Needed: the short upper leg of a small scissor lift that raises a biopsy needle inside an MRI scanner. It joins the end of one long leg to the middle of another and so keeps the lift's top pin straight above its foot.

The two pivots are 38 mm apart. Each takes a pressed-in plastic bush with a spigot of 6.02 mm diameter, 6 mm long, and a 10 mm head that rests on the leg's outer face. On the inner face a 9 mm washer, 0.8 mm thick, separates it from the neighbouring leg. With full needle thrust at the lowest height the leg carries about 80 N along its length. It must not be magnetic or conduct. We build six a year.

Six a year and a flat shape point to laser-cut sheet. Acrylic is non-magnetic and does not conduct, and 6 mm sheet matches the bush's spigot once it is thicknessed to within 0.1 mm. As bought, cast sheet can be up to 1 mm off, and in a thin leg the spigot would stand out against the washer.

The outline is a slot shape, 11 mm wide with round ends, so the 10 mm bush head is backed all round. The two holes are reamed to 6 mm after cutting, because a laser edge is not true enough for a press fit of 0.02 mm. Each hole has a small lead-in on one face. Turn that face outward, because the bush is pressed in from there.

The weakest section is through a hole: (11 - 6) x 6 = 30 mm2, so 80 N gives a direct stress of 2.7 MPa. The load also passes to one side, at the washer, 3 + 0.4 = 3.4 mm from the middle of the leg's thickness. That bends the same section with 80 x 3.4 = 272 N mm; over 5 x 6^2 / 6 = 30 mm3 this adds 9.1 MPa, so about 11.7 MPa in all. Even trebled at the hole's edge that is 35 MPa, half of the 70 MPa or so at which cast acrylic breaks. Bending is the greater part, so I leave the leg solid between its holes.

The model, in CadQuery:

```python
"""Half link."""

import cadquery as cq

SIDES = (-1, 1)
SHEET = 6
LEAD_IN = 0.3
LINK, LINK_W = 76, 11
LINK_SEAT = 6

length = LINK / 2
width = LINK_W
thickness = SHEET

link = (
    cq.Workplane("XY")
    .slot2D(length + width, width)
    .extrude(thickness)
    .faces(">Z")
    .workplane(origin=(0, 0, thickness))
    .pushPoints([(side * LINK / 4, 0) for side in SIDES])
    .cskHole(LINK_SEAT, LINK_SEAT + 2 * LEAD_IN, 90)
)

result = link
```
